- The tube of a robot's upper arm, which joins the shoulder's yoke to the arm yaw drive and houses that drive.
- Datum: the yoke's end face, z down the arm.
- Yoke: 44 mm bore, four M4 threads on 62 mm, a 5 mm dowel on the same circle on the arm's outer side.
- Drive: its flange, 89 mm across, rests at z = 100 with four M3 screws on 82.5 mm, which come from the elbow's side. Its 76 mm body and 75 mm cover reach back to z = 10.
- Cables: one enters from the yoke along the axis. A 4 mm one leaves through the tube's rear, between z = 50 and 71, and runs on outside.
- One part number must suit both arms; the dowel stays outside, so front and rear change places.
- Load: 35 N m of twist or bending.
- 20 pieces a year.

A round drive in a round arm makes this a turned part, in 7075-T6.

The far end is a rim 11 mm long, bored to 76.5 mm round the drive's body and thick enough for M3 threads 8 mm deep. Behind it the wall thins to 2 mm, at 91 mm outside. The near end has a 3 mm floor, with a short 44 mm spigot for the yoke's bore and a 40 mm passage for the cable. The M4 heads lie on that floor and stay clear of the drive's cover.

The outgoing cable needs an opening at the rear. As front and rear change places between the arms, I mill two equal windows, 40 x 82 mm, opposite each other. A narrower one goes on the outer side. Together they save about 45 g and let air reach the drive.

Strength isn't the limit. The 35 N m is 790 N round the wall, on some 180 mm of remaining arc: about 2 MPa of shear. But the windows leave strips up to 82 mm long, and the twist bends these too. Even if the two narrow ones, 41 mm wide, took it all, each would have 395 N on a lever of 41 mm: 16 N m on a section modulus of 560 mm³, or 29 MPa. The same 35 N m as bending of the whole tube gives about 6 MPa. 7075-T6 yields near 500 MPa.

CAD program (build123d, mm):

```python
"""Arm sleeve. The upper arm's tube. The black yaw drive shows through windows in front, behind and outside."""

import math
from types import SimpleNamespace
from build123d import *

PITCH = {2: 0.4, 2.5: 0.45, 3: 0.5, 4: 0.7, 5: 0.8, 6: 1, 8: 1.25}
CLEAR = {2: 2.4, 2.5: 2.9, 3: 3.4, 4: 4.5, 5: 5.5, 6: 6.6, 8: 9}
SLIP = 0.04
LEAD_IN = 0.4
NIP = 0.2  # a clamped bearing ring stands so far out of its seat, which is more than its width may lack
WAVE_SPRING = (1, 1.4, 0.2)


def drive_size(**sizes):
    """A drive's sizes, with the levels along its axis that follow from them."""
    s = SimpleNamespace(**sizes)
    s.register, s.cavity, s.boss, s.rotor = s.body - 6, s.body - 2 * s.wall, s.gear + 3, s.stator - 2 * AIR_GAP
    s.yoke = s.cavity - (s.cavity - s.stator) / 5
    s.coils, s.shoulder = round((s.yoke + s.stator) / 2), min(s.shaft, s.roller[0] + 7)  # the shoulders bear on the inner ring only
    s.play = round(s.body / 1200, 2)  # of the register in its link
    s.tight = round(s.body / 2000, 2)  # of the spigot in the rear housing, which goes on warm; both are turned to IT7, so none is loose
    s.sun = round(s.teeth / (math.sqrt(s.ratio) - 1))
    s.z_lip, s.z_brim, s.z_nose, s.z_rim, s.z_flange, s.z_roller = 3, 2, -1.5, -2, -5, -5.5
    s.z_gear = s.z_roller - s.roller[2]
    s.z_ears, s.z_journal = s.z_gear - s.gear_bolts[1] - 1, s.z_gear + CARRIER_PILOT + 2 * NIP
    s.z_gear_head, s.z_clamp_head = s.z_ears + s.gear_screw, s.z_gear - CARRIER_PLATE + s.clamp_screw
    s.z_end = s.z_gear - CARRIER_PLATE - sum(s.rows) - 8
    s.z_stack, s.z_wall, s.z_back = s.z_end - 2.5, s.z_end - 4, s.z_end - 13 - WAVE_SPRING[0]
    s.z_disc, s.z_magnet, s.z_board = s.z_back + 0.8, s.z_back + 1.5, s.z_back - PAD
    s.z_cover = s.z_board - BOARD - s.board.room - COVER_WALL
    return s


def board_size(**sizes):
    return SimpleNamespace(**{"bay": None, "window": None, "terminals": None, "lamp": None, **sizes})


BOARD = 1.6
PAD = 0.5
COVER_WALL = 1.5
AIR_GAP = 0.5
CARRIER_PILOT = 3
CARRIER_PLATE = 3
LEAD_HOLE = 6.5
ARM_BOARD = board_size(name="Arm", d=70, room=7, posts=[(30, 65), (30, 152), (30, 208), (30, 295)], leads=(62, 1.6, 2.3, LEAD_HOLE), phases=(235, 180, 125), sensor=272,
                       window=(17, 39, -22, 22), sockets={"in": (25, 10), "on": (25, -10)}, reliefs=[(19, 31, 4, 16), (19, 31, -16, -4)])
SMALL = drive_size(name="Small", body=76, wall=1.5, flange=89, bolts=(82.5, 3, 4), roller=(30, 55, 10), shaft=35, seal=42,
                   gear=66, teeth=40, rows=(5, 3), gear_bolts=(60.5, 2.5, 6), gear_screw=16, gear_dowels=(3, (0, 180), 10),
                   stator=55, stack=9, coil_end=1.5, slots=24, magnets=47, ball=(12, 21, 5), sun_shank=8, spindle=35,
                   clamp=(17, 3, 4), clamp_screw=16, out=50, out_height=8, out_bolts=(40, 4, 6), out_thread=6, pilot=25, recess=8, dowel=3,
                   board=ARM_BOARD, ratio=20, rated=12, peak=35, speed=860)
SLEEVE, SLEEVE_LENGTH, SLEEVE_FLOOR, SLEEVE_BOLTS, SLEEVE_WINDOW = 91, 100, 3, 62, (40, 82)
SLEEVE_RIM = 11
SLEEVE_SPIGOT = (44, 3)
SLEEVE_PIN = 5
SLEEVE_DOWEL = [(SLEEVE_BOLTS / 2, 0)]


def at_angle(radius, angle):
    return radius * math.cos(math.radians(angle)), radius * math.sin(math.radians(angle))


def polar(d, count, start=None):
    """Evenly spaced places on a circle, half a step off the X axis unless a start is given."""
    return [at_angle(d / 2, (180 / count if start is None else start) + 360 * k / count) for k in range(count)]


def belt(wheels, inset=0):
    """The outline of lines and arcs that runs anticlockwise round circles (x, y, radius); a negative radius is a hollow."""
    wheels = [(Vector(x, y), r - inset) for x, y, r in wheels]
    normals = []
    for (a, ra), (b, rb) in zip(wheels, wheels[1:] + wheels[:1]):
        normals.append(math.atan2((b - a).Y, (b - a).X) - math.acos((ra - rb) / (b - a).length))
    edges = []
    for k, (centre, r) in enumerate(wheels):
        (ahead, r_ahead), come, go = wheels[(k + 1) % len(wheels)], normals[k - 1], normals[k]
        sweep_angle = (go - come) % math.tau if r > 0 else -((come - go) % math.tau)
        rays = [Vector(math.cos(t), math.sin(t)) for t in (come, come + sweep_angle / 2, go)]
        edges += [Edge.make_three_point_arc(*(centre + ray * r for ray in rays)), Edge.make_line(centre + rays[2] * r, ahead + rays[2] * r_ahead)]
    return Face(Wire(edges))


def oblong(x0, x1, y0, y1, r=0):
    if r:
        return belt([(x0 + r, y0 + r, r), (x1 - r, y0 + r, r), (x1 - r, y1 - r, r), (x0 + r, y1 - r, r)])
    return polygon([(x0, y0), (x1, y0), (x1, y1), (x0, y1)])


def polygon(points):
    return Face(Wire.make_polygon(points))


def slab(outline, z0, z1, mode=Mode.ADD, on=Plane.XY):
    extrude(on.offset(z0) * outline, abs(z1 - z0), dir=on.z_dir * math.copysign(1, z1 - z0), mode=mode)


def pocket(outline, z0, z1, on=Plane.XY):
    slab(outline, z0, z1, Mode.SUBTRACT, on)


def bosses(d, z0, z1, spots=((0, 0),), on=Plane.XY, mode=Mode.ADD):
    with Locations(*[on.location * Pos(x, y, (z0 + z1) / 2) for x, y in spots]):
        Cylinder(d / 2, abs(z1 - z0), mode=mode)


def holes(d, z0, z1, spots=((0, 0),), on=Plane.XY):
    bosses(d, z0, z1, spots, on, Mode.SUBTRACT)


def tapped(m, z0, z1, spots, on=Plane.XY):
    """Blind threads from z0 to z1, drilled two pitches deeper."""
    holes(m, z0, z1, spots, on)
    holes(m - PITCH[m], z0, z1 + math.copysign(2 * PITCH[m], z1 - z0), spots, on)


def chamfered(profile):
    """The (radius, z) corners of a profile of (diameter, z) or (diameter, z, chamfer)."""
    points, out = [Vector(p[0] / 2, p[1]) for p in profile], []
    for k, p in enumerate(points):
        beside = (points[k - 1], points[(k + 1) % len(points)])
        out += [p + (q - p).normalized() * profile[k][2] for q in beside] if len(profile[k]) > 2 else [p]
    return [(p.X, p.Y) for p in out]


def turned(profile, mode=Mode.ADD):
    revolve(Plane.XZ * polygon(chamfered(profile)), Axis.Z, mode=mode)


def sleeve_profile():
    c, bore, spigot, way_through, end = LEAD_IN, SMALL.body + 0.5, SLEEVE_SPIGOT[0] - SLIP, SLEEVE_SPIGOT[0] - 4, -SLEEVE_SPIGOT[1]
    return [(way_through, end), (spigot, end, c), (spigot, 0), (SLEEVE, 0, c), (SLEEVE, SLEEVE_LENGTH, c), (bore, SLEEVE_LENGTH, c), (bore, SLEEVE_LENGTH - SLEEVE_RIM),
            (SLEEVE - 4, SLEEVE_LENGTH - SLEEVE_RIM), (SLEEVE - 4, SLEEVE_FLOOR + 2), (bore, SLEEVE_FLOOR + 2), (bore, SLEEVE_FLOOR), (way_through, SLEEVE_FLOOR)]


wide, long = SLEEVE_WINDOW
with BuildPart() as sleeve:
    turned(sleeve_profile())
    pocket(oblong(-wide / 2, wide / 2, 8, 8 + long, 7), -SLEEVE, SLEEVE, Plane.XZ)
    pocket(oblong(-8, 8, 12, 4 + long, 7), 0, SLEEVE, Plane.YZ)
    holes(CLEAR[4], 0, SLEEVE_FLOOR, polar(SLEEVE_BOLTS, 4))
    holes(SLEEVE_PIN, 0, SLEEVE_FLOOR, SLEEVE_DOWEL)
    tapped(3, SLEEVE_LENGTH, SLEEVE_LENGTH - 8, polar(SMALL.bolts[0], 4))

result = sleeve.part
```
